Base plate of a lifting robot: lift above, running gear below. Datum: underside, over the drive axle; x left, y rearward.
- Four jacks, (±150, −215), (±150, 285): Ø56 bodies, Ø78 flanges, three M5 on Ø67 (outward and ±135° from it); 3.5 kN at worst; must stand square
- Guide posts 75 ahead of each: Ø28 foot, Ø16 spigot
- Gearmotor (0, −215): Ø40 pilot, four M6 on a 54 square
- Welded on: webs at x = ±85, 60 mm tubes at y = −135, 350, post 100 × 50 at (0, −315); below, beside the jacks, 5 mm gussets at y = −259, 241, from the webs out to x = ±196
- M6 pillars (±196; −272, −62, 220); M8 buffers (±180, −335), (±215, 90)
- Scanners (256, −394), (−256, 394): four M3, 40 square, turned 45°
- M4 (±105; −56, 226), (±157; 18, 32); M5 (±45, −135), (69; −184, −168)
- Tyres pass from x = ±236; arms swing beyond x = ±207, y −350 to −230 and ±40

Nearly everything here is a hole in one plane, so I laser cut it from 6 mm S355 and tap the small threads in the plate itself. It is 460 wide, which leaves 6 mm to the tyres, and 790 long.

Welding webs, gussets, tubes and post to it will pull it out of flat, and the jacks must stand square. So their seats are faced afterwards, 1 mm deep, to 80 mm across for the jacks and 32 for the posts. That leaves 5 mm under each. The laser cuts their holes 2 mm small, and they are bored to Ø56 and Ø16 in the same setting as the facing: bodies and spigots have only 0.05 mm of play, which neither the laser nor the welding would keep.

Two windows on each side let the arms swing up through the plate. The others save about 4 kg. The scanners sit outside the rectangle, so two opposite corners grow ears, turned 45° like the scanners' screws. The gearmotor's pilot hole gets 0.3 mm of play, as a chain doesn't need it placed more closely.

CAD program (build123d, mm):

```python
"""Chassis plate."""

import math
from build123d import *

SIDES = (1, -1)  # the robot's left, then its right
CLEAR = {3: 3.4, 4: 4.5, 5: 5.5, 6: 6.6, 8: 9, 10: 11}  # ISO 273 clearance holes


def ring_of(circle, count, start=0):
    """Points evenly spaced on a pitch circle."""
    return [(circle / 2 * math.cos(a), circle / 2 * math.sin(a)) for a in (math.radians(start + 360 * k / count) for k in range(count))]


def square_of(across, along, x=0, y=0):
    """The four corners of a hole pattern about (x, y)."""
    return [(x + a * across / 2, y + b * along / 2) for b in (-1, 1) for a in SIDES]


SCANNER_AT = (256, -394)
SCANNER_BASE = 54
SCANNER_SCREWS = 40
SCANNERS = [(s * SCANNER_AT[0], s * SCANNER_AT[1]) for s in SIDES]
SCANNER_FEET = [(x + u, y + v) for x, y in SCANNERS for u, v in ring_of(SCANNER_SCREWS * math.sqrt(2), 4)]
PLATE_W = 460
PLATE_L = 790
PLATE_T = 6
SEAT_T = 5  # what is left where the seats of the lift are faced, after welding
PLATE_WINDOWS = [(0, 105, 130, 390), (0, -368, 130, 34), (146, 110, 76, 120), (128, -358, 52, 50), (147, -45, 50, 90), (246, -290, 80, 136), (242, 0, 80, 90)]
PIVOT_X = 215
PIVOT_Y = -135
POST_Y = -315
PILLARS = [(s * 196, y) for y in (-272, -62, 220) for s in SIDES]
BUFFER_STUD = (8, 8)
BUFFER_AT = ((180, -335), (PIVOT_X, 90))
BUFFERS = [(s * x, y) for s in SIDES for x, y in BUFFER_AT]
LIFT_X, LIFT_Y, GUIDE_AHEAD = 150, (-215, 285), 75
JACKS = [(s * LIFT_X, y) for y in LIFT_Y for s in SIDES]
GUIDES = [(x, y - GUIDE_AHEAD) for x, y in JACKS]
JACK_D = 56
JACK_FLANGE = 78
JACK_SCREWS = [ring_of(67, 8)[k] for k in (0, 3, 5)]
GEARMOTOR_AT = (0, LIFT_Y[0])
GEARMOTOR_SCREWS = square_of(54, 54)
GEARMOTOR_PILOT = 40
TENSIONER_SCREWS = [(s * 45, PIVOT_Y) for s in SIDES]
SLIDE_AT = (165, 25)
SLIDE_SCREWS = [(-8, -7), (-8, 7)]
GUIDE_FOOT = 28
GUIDE_SPIGOT = 16
SENSOR_AT = (101, -176)
BRACKET_SCREWS = [(-32, -8), (-32, 8)]
SHELF_FEET = square_of(210, 282, 0, 85)
SLIDE_FEET = [(s * (SLIDE_AT[0] + x), SLIDE_AT[1] + y) for s in SIDES for x, y in SLIDE_SCREWS]
JACK_FEET = [(x + math.copysign(1, x) * u, y + v) for x, y in JACKS for u, v in JACK_SCREWS]
PLATE_TAPS = {3: SCANNER_FEET, 4: SHELF_FEET + SLIDE_FEET, 5: [(SENSOR_AT[0] + u, SENSOR_AT[1] + v) for u, v in BRACKET_SCREWS] + TENSIONER_SCREWS, BUFFER_STUD[0]: BUFFERS}
PLATE_SEATS = [(JACK_D, JACK_FLANGE + 2, JACKS), (GUIDE_SPIGOT, GUIDE_FOOT + 4, GUIDES)]  # bore, faced diameter and places

with BuildPart() as plate:
    with BuildSketch():
        RectangleRounded(PLATE_W, PLATE_L, 10)
        with Locations(*[Location(at, 45) for at in SCANNERS]):  # ears for the scanners
            RectangleRounded(SCANNER_BASE + 2, SCANNER_BASE + 2, 8)
        with Locations(*[(x * 0.9, y * 0.955) for x, y in SCANNERS]):
            Circle(30)
        for x, y, width, length in PLATE_WINDOWS:
            with Locations(*{(s * x, y) for s in SIDES}):
                RectangleRounded(width, length, 12, mode=Mode.SUBTRACT)
    extrude(amount=PLATE_T)
    plain = [(CLEAR[5], JACK_FEET), (CLEAR[6], PILLARS), (GEARMOTOR_PILOT + 0.3, [GEARMOTOR_AT]), (12, [(0, POST_Y)]),
             (CLEAR[6], [(GEARMOTOR_AT[0] + x, GEARMOTOR_AT[1] + y) for x, y in GEARMOTOR_SCREWS])]
    for d, places in plain + list(PLATE_TAPS.items()):
        with Locations(*places):
            Hole(d / 2)
    for bore, faced, places in PLATE_SEATS:
        with Locations(*[(x, y, PLATE_T) for x, y in places]):
            CounterBoreHole(bore / 2, faced / 2, PLATE_T - SEAT_T)

result = plate.part
```
